- Roof and side skirts of a panel-cleaning robot, shielding the drive from sun and rain.
- Datum: lower end face, lengths up the slope; across from the centreline; heights down from the frame rails' tops.
- Rails: outer faces 396.4 mm apart, M6 slot nuts 15 and 45 mm down. Handle feet at 38 and 158 mm.
- Another cover takes over at 1,165 mm. Its sides reach forward under the skirts to 1,087 mm, from 54.9 mm down.
- Lower end: closed. Two 22 mm stop buttons, 110 mm each side, 22.5 mm down. A tray slides in below, held by M5 at 16 and 56 mm, 74.5 mm down. It is 396.4 mm wide; its sides reach up to 64.5 mm down, its end wall to 76.9 mm.
- On top: control box, M6 at 183.2 mm each side, at 245 and 528. Its sockets, 22 mm across, hang through at ±68, ±100, ±132 (all at 540) and 116 (at 510). A 350 x 496 mm solar panel is centred at 900; its 40 x 30 mm junction box hangs at 132, 676.
- Top of the module's frame 153.5 mm down.
- Suction: 1,100 N. The maker's press brake folds 1,300 mm.
- 300 a year.

A long shallow channel with one closed end is a natural folding job, and at 1,165 mm it fits the press brake. I use 1.5 mm 5052, which folds without cracking, and white powder to throw off heat.

The inside is 397 mm wide, 0.3 mm more than the rails on each side, for coating and bend tolerance. The skirts hang 72 mm, and 56 mm near both ends. Over the first 70 mm they go down 140 mm to house the lower end. The end wall folds down from the top with 0.3 mm corner gaps, so nothing is welded.

Holes on the rails' lines give fourteen M6 fixings: three skirt screws and two handle feet on each side, and four under the box. Suction then puts about 80 N on each.

Seven 27 mm holes let the sockets and a hand-tightened plug pass. A 44 x 34 mm opening takes the junction box. All are cut in the flat, before folding.

The box's floor stands 3 mm above the roof and the panel lies on 1 mm strips of tape, so water running down the slope passes under both, and without seals it would run through the holes. A strip of soft closed-cell EPDM foam, 10 mm wide and 5 mm thick, is stuck across the roof at 563 mm, just uphill of the sockets, and the box squeezes it to 3 mm. At 340 mm long, it presses against the box's sides with its ends. Neutral-cure silicone fills the 2 mm gap round the junction box, put in from below once the panel is on. Tape across under the panel's uphill edge would not be enough: the opening lies only 7 mm from the lower edge, and a 1 mm gap can draw water that far back up.

The model, in FreeCAD:

```python
"""Deck cover.

x across from the centreline, y up the slope from the lower end face, z up from the roof's outer face, which lies 1.5 mm above the rails' tops.
"""

import FreeCAD as App
import Part
from FreeCAD import Vector
from math import sin, tan

WIDTH = 400
DEPTH = 140
SHEET = 1.5
SEAM, CORNER_GAP = 0.4, 0.3
COVER_PLAY = 0.3  # a side, over rails and trays: powder and bends need it
SKIRT, ARCH_DEPTH, ARCH_LENGTH = 72, 56, 100
NOSE_LENGTH, NOSE_SEAM = 70, 78
COVER_JOINT = 1165
HANDLE_Y = (98, 1310)
HANDLE_PITCH = 120
SKIRT_SCREW_Y = 696
JOINT_SCREW_Y = 1120
TRAY_SCREW_Y, TRAY_SCREW_Z = (16, 56), -76
TRAY_TOP, TRAY_EAR = TRAY_SCREW_Z + 10, 4  # the lower tray slides out downhill; its ears close the ways for its sides
STOP_X = 110
STOP_Z = -24
JUNCTION = (132, 676)  # lead-out of the charging panel; silicone fills the gap round its box
CLEAR = {3: 3.4, 4: 4.5, 5: 5.5, 6: 6.6, 8: 8.5}
BUTTON_HOLE = 22.3
MODULE_W = 992
MODULE_Y = 86
RAIL_W = 30
RAIL_H = 60
RAIL_OUT = WIDTH / 2 - SHEET - COVER_PLAY
RAIL_X = RAIL_OUT - RAIL_W / 2
RAIL_Z = -SHEET - RAIL_H / 2
SLOT_Z = (RAIL_Z + RAIL_W / 2, RAIL_Z - RAIL_W / 2)
EDGE_ROOM = 9  # from the module's frame to the robot's end plates, which stand at LOWER_Y and UPPER_Y
LOWER_Y, UPPER_Y = MODULE_Y - EDGE_ROOM, MODULE_Y + MODULE_W + EDGE_ROOM
BOX_SCREW_Y = (245, 528)
PORTS = {"travel": (100, 540), "brush": (-132, 540), "panel": (132, 540), "encoder": (68, 540), "upper": (-100, 540), "lower": (116, 510),
         "stop": (-68, 540)}  # M12 sockets in the control box's floor, no two of which take the same plug
PORT_WAY = 27  # a foam strip across the roof at y = 563, under the control box, keeps rain from these holes


def outline(points):
    """A flat face through corners (x, y) or (x, y, radius)."""
    corners, edges = [], []
    for before, here, after in zip(points[-1:] + points[:-1], points, points[1:] + points[:1]):
        p, r = Vector(*here[:2]), here[2] if len(here) > 2 else 0
        if not r:
            corners.append((p,))
            continue
        a, b = [(Vector(*q[:2]) - p).normalize() for q in (before, after)]
        half = a.getAngle(b) / 2
        corners.append((p + a * (r / tan(half)), p + (a + b).normalize() * (r / sin(half) - r), p + b * (r / tan(half))))
    for here, after in zip(corners, corners[1:] + corners[:1]):
        if len(here) > 1:
            edges.append(Part.Arc(*here).toShape())
        if (after[0] - here[-1]).Length > 1e-6:
            edges.append(Part.LineSegment(here[-1], after[0]).toShape())
    return Part.Face(Part.Wire(edges))


def mirrored(half):
    """Corners of the right half, completed about x = 0."""
    return half + [(-x, *rest) for x, *rest in reversed(half)]


def folded(line, t):
    """Section of a bent sheet that lies to the left of the line; every inside radius is t."""
    points = [Vector(*p) for p in line]
    ways = [(b - a).normalize() for a, b in zip(points, points[1:])]
    near, far = [], []
    for p, a, b in zip(points, ways[:1] + ways, ways + ways[-1:]):
        q = p + Vector(-a.y - b.y, a.x + b.x, 0) * (t / (1 + a.dot(b)))
        turn = a.cross(b).z
        radii = (0, 0) if abs(turn) < 1e-9 else (2 * t, t) if turn > 0 else (t, 2 * t)
        near.append((p.x, p.y, radii[0]))
        far.append((q.x, q.y, radii[1]))
    return outline(near + far[::-1])


def across(face, x0, x1):
    """Extrudes a section drawn in (y, z) from x0 to x1."""
    face.Placement = App.Placement(Vector(x0, 0, 0), App.Rotation(Vector(1, 1, 1), 120))
    return face.extrude(Vector(x1 - x0, 0, 0))


def along(face, y0, y1):
    """Extrudes a section drawn in (x, z) from y0 to y1."""
    face.Placement = App.Placement(Vector(0, y0, 0), App.Rotation(Vector(1, 0, 0), 90))
    return face.extrude(Vector(0, y1 - y0, 0))


def oblong(x0, x1, y0, y1, r=0):
    return outline([(x0, y0, r), (x1, y0, r), (x1, y1, r), (x0, y1, r)])


def disc(d, x=0, y=0):
    return Part.Face(Part.Wire(Part.Circle(Vector(x, y, 0), Vector(0, 0, 1), d / 2).toShape()))


def both(*xs):
    return [side * x for side in (1, -1) for x in xs]


HANDLE_FEET = [y + dy for y in HANDLE_Y for dy in (-HANDLE_PITCH / 2, HANDLE_PITCH / 2)]
SKIRT_SCREWS = [(SKIRT_SCREW_Y, SLOT_Z[0]), (SKIRT_SCREW_Y, SLOT_Z[1]), (JOINT_SCREW_Y, SLOT_Z[0])]

half, zone = WIDTH / 2, 2 * SHEET
arch = (LOWER_Y + ARCH_LENGTH, UPPER_Y - ARCH_LENGTH)

cover = along(folded([(half, -DEPTH), (half, 0), (-half, 0), (-half, -DEPTH)], SHEET), 0, COVER_JOINT)
cover = cover.cut(across(outline([
    (NOSE_LENGTH, -DEPTH - 1), (NOSE_LENGTH, -ARCH_DEPTH, 2), (arch[0], -ARCH_DEPTH, 2), (arch[0], -SKIRT, 2), (arch[1], -SKIRT, 2),
    (arch[1], -ARCH_DEPTH, 2), (COVER_JOINT, -ARCH_DEPTH), (COVER_JOINT, -DEPTH - 1)]), -half, half))
cover = cover.cut(across(oblong(0, zone, -zone, 0), -half, half))
cover = cover.fuse(across(folded([(2 * zone, 0), (0, 0), (0, -2 * zone)], SHEET), zone - half, half - zone))
wall, way = half - SHEET - CORNER_GAP, RAIL_OUT - TRAY_EAR
cover = cover.fuse(along(outline(mirrored([(way, -NOSE_SEAM), (way, TRAY_TOP + SEAM), (wall, TRAY_TOP + SEAM), (wall, -zone)])), 0, SHEET))
cover = cover.removeSplitter()

holes = [along(disc(BUTTON_HOLE, x, STOP_Z), 0, SHEET) for x in both(STOP_X)]
for y, z in SKIRT_SCREWS + [(y, SLOT_Z[0]) for y in HANDLE_FEET[:2]]:
    holes.append(across(disc(CLEAR[6], y, z), -half, half))
for y in TRAY_SCREW_Y:
    holes.append(across(disc(CLEAR[5], y, TRAY_SCREW_Z), -half, half))

roof = [disc(CLEAR[6], x, y) for x in both(RAIL_X) for y in BOX_SCREW_Y]
roof += [disc(PORT_WAY, x, y) for x, y in PORTS.values()]
x, y = JUNCTION
roof.append(oblong(x - 44 / 2, x + 44 / 2, y - 34 / 2, y + 34 / 2, 4))
holes += [face.extrude(Vector(0, 0, -SHEET)) for face in roof]

for hole in holes:
    cover = cover.cut(hole)

result = cover
Part.show(result)
```
